- Job: one of two pins that join an excavator's arm or link to the hanger of a grab.
- The hanger is two upright plates, each 10 mm thick and 92 mm apart, with 25 mm reamed holes.
- Between them sits the arm, 90 mm wide, with a 25 mm bore. It swings on the pin.
- Worst load: 39 kN across the pin, spread over the arm's width and carried by the two plates.
- The pin must not squeeze the plates onto the arm.
- Operators change attachments on site with spanners.
- Room: 40 mm beyond the outer face of one plate, where a motor stands; free on the other side.
- Rain, mud and grit.
- Yearly need: 800.

Between plate centres the span is 102 mm. With 39 kN spread over 90 mm, the bending moment is 19.5 kN x (51 - 22.5) mm = 556 N m. On a 24.85 mm shank that makes about 370 MPa, more than S355 stands. Quenched and tempered 42CrMo4 yields at about 750 MPa, so the pin is turned from that and zinc plated.

The shank has 0.15 mm of play in the holes. It is 112.5 mm long, half a millimetre more than plates and gap together. A washer and locknut therefore tighten against its shoulder and leave the plates alone.

The M16 end is 26 mm long, enough for both, and stays inside the 40 mm beside the motor. The 36 mm head has two flats, 30 mm apart, for the second spanner. Small chamfers lead the pin through arm and plates.

The part in build123d (millimetres):

```python
"""Arm pin."""

from build123d import *

PIN_CHAMFER = 1
CHEEK_GAP = 92
CHEEK_T = 10
ARM_PIN_D = 25
ARM_PIN_PLAY, ARM_HEAD_D, ARM_HEAD_H, ARM_HEAD_AF = 0.15, 36, 8, 30  # the head goes on the side away from the motor
ARM_THREAD_D, ARM_THREAD_L = 16, 26
ARM_PIN_L = CHEEK_GAP + 2 * CHEEK_T + 0.5
UP = (Align.CENTER, Align.CENTER, Align.MIN)


def disc(d, z0, z1, mode=Mode.ADD):
    with Locations((0, 0, z0)):
        Cylinder(d / 2, z1 - z0, align=UP, mode=mode)


def rims(body, *places):
    """The circular edges (diameter, z) about the z axis."""
    circles = body.edges().filter_by(GeomType.CIRCLE)
    return [e for e in circles for d, z in places if abs(2 * e.radius - d) < 1e-3 and (e.arc_center - Vector(0, 0, z)).length < 1e-3]


shank, tip = ARM_PIN_D - ARM_PIN_PLAY, ARM_PIN_L + ARM_THREAD_L
with BuildPart() as pin:
    disc(ARM_HEAD_D, -ARM_HEAD_H, 0)
    disc(shank, 0, ARM_PIN_L)
    disc(ARM_THREAD_D, ARM_PIN_L, tip)
    chamfer(rims(pin, (ARM_HEAD_D, -ARM_HEAD_H), (shank, ARM_PIN_L), (ARM_THREAD_D, tip)), PIN_CHAMFER)
    Box(ARM_HEAD_AF, 2 * ARM_HEAD_D, 2 * tip, mode=Mode.INTERSECT)

result = pin.part
```
